- It turns the open mouth of a sheet steel junction box into a seat for a dust-tight lid.
- The box is 460 × 380 outside, in 2.66 mm sheet, with square corners at the mouth.
- The lid is a flat sheet of the same outside size, held by M4 screws, and lands on the box's edge.
- The seal is a foam strip 10 wide and 3 thick, which should be squeezed by a third.
- Terminal rails 390 long go in through the mouth after this part is in place.
- The box rides on a welding gantry among grinding dust, and the lid comes off for service.
- Needed: 20 a year.

The strip needs a flat ledge all round, and the screws need more thread than 2.66 mm sheet can give. One flat frame does both. It is laser cut from the box's own sheet at 454.7 × 374.7, just filling the mouth, and welded in 2 mm below the edge. The lid then stops on the edge with the 3 mm foam pressed to 2.

The opening is 404 × 324, so a 390 mm terminal rail passes straight in. That leaves a ledge 25 mm wide: foam on the inner part, screws on the outer. The screws stand outside the seal, and their holes lead through the ledge into the box. Dust that creeps under the lid's edge would get in through open nuts or a gap in the weld, so the nuts must be closed at the back and the weld must run all round, without standing above the box's edge.

Eight holes of 5.4 mm take closed M4 clinch nuts, deep enough that the screws don't bottom, at the corners and the middle of each side, 219 and 179 mm from the centre lines. The nuts give full threads that survive repeated opening.

The part in FreeCAD (millimetres):

```python
"""Box rim. Welded inside the box's mouth."""

import FreeCAD as App
import Part
from FreeCAD import Vector

T3 = 2.66
BOX_L = 460
BOX_H = 380
BOX_OPENING = (404, 324)
LID_SCREWS, CLINCH_HOLE = [(x, y) for x in (11 - BOX_L / 2, 0, BOX_L / 2 - 11) for y in (11 - BOX_H / 2, 0, BOX_H / 2 - 11) if x or y], 5.4


def holes(part, points, d, z0, z1):
    """Takes holes of diameter d out of the part, from z0 to z1."""
    return part.cut([Part.makeCylinder(d / 2, abs(z1 - z0), Vector(x, y, min(z0, z1))) for x, y in points])


length, width = BOX_L - 2 * T3, BOX_H - 2 * T3
rim = Part.makeBox(length, width, T3, Vector(-length / 2, -width / 2, 0))

opening = Part.makeBox(*BOX_OPENING, T3, Vector(-BOX_OPENING[0] / 2, -BOX_OPENING[1] / 2, 0))
corners = [e for e in opening.Edges if e.BoundBox.ZLength > T3 / 2]
rim = rim.cut(opening.makeFillet(6, corners))

rim = holes(rim, LID_SCREWS, CLINCH_HOLE, 0, T3)

result = rim
Part.show(result)
```
